- Fixes a gantry slide to the frame beam that it lies on. Four plates share each slide, 445 mm apart.
- Datum: the edge where the slide's side meets the beam's side. The two sides are flush.
- Beam, below: 60 mm high, with 8 mm T-slots 15 and 45 mm under the datum.
- Slide, above: a 6 mm T-slot at 15 mm. Both kinds of slot take M5.
- The gantry's carriage passes over the plate, and its lowest screw heads are 25 mm above the datum.
- Load: the motor can push the slide along the beam with 94 N, or 24 N a plate. The slide's weight rests on the beam.
- Two people fit it with hand tools, in a dry workshop.
- Quantity: 320 a year.

Slide and beam are flush, so a flat plate across the joint is enough. A bracket would need a bend and gain nothing. It is laser-cut from 3.04 mm S235, tumbled and powder-coated.

Five 5.5 mm holes match the slots. Two, 30 mm apart, hold the slide, and two more sit straight below them in the beam's upper slot. Each pair keeps the plate from turning on a single screw when the gantry pushes lengthwise. A fifth in the lower slot holds the plate's foot against the beam, so it can't hinge about the upper row if the slide is pushed sideways. At 24 N a plate the screws are hardly loaded.

The top edge ends at 24 mm, because the carriage's screw heads pass at 25. The plate is 52 mm wide and 86 high. Its foot is rounded to 25 mm round the single lower screw, where the full width isn't needed.

The part in build123d (millimetres):

```python
"""Tie plate."""

import math
from collections import namedtuple
from build123d import *

SKIN = 3.04
CLEAR = {3: 3.4, 4: 4.5, 5: 5.5, 6: 6.6, 8: 9}
Series = namedtuple("Series", "grid slot mouth lip wide knee floor core tap web nut")
B8 = Series(30, 8, 8.2, 2.2, 16.5, 5.2, 9, 6.8, 8, 2.2, (16, 4.2, 1.8, 1.6))
LOW = (Align.CENTER, Align.CENTER, Align.MIN)
CUT = Mode.SUBTRACT


def cells(count, series):
    return [(k - (count - 1) / 2) * series.grid for k in range(count)]


GRID, POST = B8.grid, 2 * B8.grid
OUTER_SLOT, INNER_SLOT = GRID / 2, POST - GRID / 2  # from a profile's outer face
SLIDE_SLOT_Z = 15
TIE_SLIDE_HOLES = [(x, SLIDE_SLOT_Z) for x in cells(2, B8)]
TIE_BEAM_HOLES = [(-GRID / 2, -OUTER_SLOT), (GRID / 2, -OUTER_SLOT), (0, -INNER_SLOT)]


def rounds(d, z0, z1, points=((0, 0),), plane=Plane.XY, mode=Mode.ADD):
    """Cylinders from z0 to z1 over a plane."""
    with Locations(*[Location(plane) * Pos(u, v, min(z0, z1)) for u, v in points]):
        Cylinder(d / 2, abs(z1 - z0), align=LOW, mode=mode)


def bores(d, z0, z1, points=((0, 0),), plane=Plane.XY):
    rounds(d, z0, z1, points, plane, CUT)


def outline(points, plane=Plane.XY):
    """A sketch through corners (u, v) or (u, v, radius)."""
    corners = [tuple(p[:2]) for p in points]
    turning = sum(a[0] * b[1] - a[1] * b[0] for a, b in zip(corners, corners[1:] + corners[:1]))
    with BuildSketch(plane) as sketch:
        Polygon(*(corners if turning > 0 else corners[::-1]), align=None)
        for radius in sorted({p[2] for p in points if len(p) > 2}):
            round_ones = [p[:2] for p in points if len(p) > 2 and p[2] == radius]
            fillet([v for v in sketch.vertices() if any(math.dist((v.X, v.Y), p) < 1e-5 for p in round_ones)], radius)
    return sketch.sketch


def flat(corners, t, *holes, windows=()):
    """A flat piece: its outline, holes as (diameter, points), and windows."""
    with BuildPart() as sheet:
        extrude(outline(corners), t)
        for window in windows:
            extrude(outline(window), t, mode=CUT)
        for d, points in holes:
            bores(d, 0, t, points)
    return sheet.part


result = flat([(-26, 24, 10), (-26, -62, 25), (26, -62, 25), (26, 24, 10)], SKIN, (CLEAR[5], TIE_SLIDE_HOLES + TIE_BEAM_HOLES))
```
